A cabinet for classroom bins has two columns, and this upright stands between them. Bins hang from rails on both of its faces.

Measured from the middle of the base's upper face, y to the back and z up:
- Base below and shelf above, at z = 0 and 684; each has 8 mm dowel holes at y ±112 and holes for 7 x 50 screws at y ±160, through 18 mm.
- The shelf's front edge is at y = −228; a back sheet has its front face at y = 216.
- Four rails on each face, centred on z 104.5, 320.5, 536.5 and 644.5. Each has a 3 mm web with holes at y −174, −142, −14, 18, 146 and 178; any three spread along it will hold it, with 3.5 x 16 screws.
- Load: 230 N from the rails, 110 N from the shelf.
- Wiped with a damp cloth; children's hands reach the front edge.

Quantity: 2,000 a year.

Strength doesn't set the thickness here: 340 N straight down is little for any board. The screws do. A 7 mm screw in the edge of an 18 mm board leaves 5.5 mm on each side, and I don't want less, so I take 18 mm MDF, sealed.

The rail screws go 13 mm into the board and need pilots 14 mm deep. Opposite each other they would meet, since two of them add up to 28 mm. So the left face uses the holes at y −142, 18 and 178 and the right face those at −174, −14 and 146, 32 mm apart.

The panel runs from the shelf's front edge to 0.5 mm short of the back sheet, 443.5 mm in all, so the sheet can slide past it. Both ends are bored alike: dowel holes 21 mm deep and 5 mm pilots 35 mm deep. Only the two front edges are rounded, to 1.5 mm, as the others are covered or out of reach.

CAD program (CadQuery, mm):

```python
"""Partition."""

import cadquery as cq

DEPTH = 460
BOARD = 18
CASTOR_HEIGHT = 100
BAY_HEIGHT = 684
EDGE_R = 1.5  # on the edges that a hand meets
SETBACK = 2  # of the inner panels behind the edges of the sides
BACK_Y = 216
BACK_PLAY = 0.5
DECK = CASTOR_HEIGHT + BOARD  # top of the base
WELL_DEPTH = DEPTH - 2 * SETBACK
SCREW_YS = (-160, 160)
SCREW_LENGTH = 50
SCREW_PILOT = 5
DOWEL_D, DOWEL_LENGTH, DOWEL_IN_FACE = 8, 30, 11
DOWEL_YS = (-112, 112)
FIX_PILOT = 2.5
RUNNER_SCREW = 16
EDGE_BORE = DOWEL_LENGTH - DOWEL_IN_FACE + 2
DRILL_POINT = 0.3  # length of a 118 degree point, in diameters
PILOT_DEPTH, FIX_DEPTH = SCREW_LENGTH - BOARD + 3, RUNNER_SCREW - 2
RIM_HEIGHT = 15
LOW_RIM, PITCH = 227, 108
RIM_ZS = [LOW_RIM + n * PITCH for n in (0, 2, 4, 5)]
CHANNEL = 21
RUNNER_HOLES = {1: (-174, -14, 146), -1: (-142, 18, 178)}  # by the way it faces, so that no screws meet in the partition
RUNNER_ZS = [z - RIM_HEIGHT + CHANNEL / 2 for z in RIM_ZS]
BOTH = (-1, 1)


def drill(d, depth):
    """Blind hole in an edge, which ends in the drill's point."""
    return (
        cq.Workplane("XZ")
        .polyline([(0, 0), (d / 2, 0), (d / 2, depth), (0, depth + DRILL_POINT * d)])
        .close()
        .revolve(360, (0, 0, 0), (0, 1, 0))
    )


def runner_points(way, z0=0):
    return [(y, z - z0) for z in RUNNER_ZS for y in RUNNER_HOLES[way]]


partition = (
    cq.Workplane("XY", origin=(0, -WELL_DEPTH / 2, 0))
    .box(BOARD, WELL_DEPTH / 2 + BACK_Y - BACK_PLAY, BAY_HEIGHT, centered=(True, False, False))
    .faces("<Y")
    .edges("|Z")
    .fillet(EDGE_R)
)

for way in BOTH:
    pilots = (
        cq.Workplane("YZ", origin=(way * BOARD / 2, 0, 0))
        .pushPoints(runner_points(way, DECK))
        .circle(FIX_PILOT / 2)
        .extrude(-way * FIX_DEPTH)
    )
    partition = partition.cut(pilots)

for ys, d, depth in ((DOWEL_YS, DOWEL_D, EDGE_BORE), (SCREW_YS, SCREW_PILOT, PILOT_DEPTH)):
    for y in ys:
        hole = drill(d, depth).translate((0, y, 0))
        partition = partition.cut(hole).cut(hole.mirror("XY", (0, 0, BAY_HEIGHT / 2)))

result = partition
```
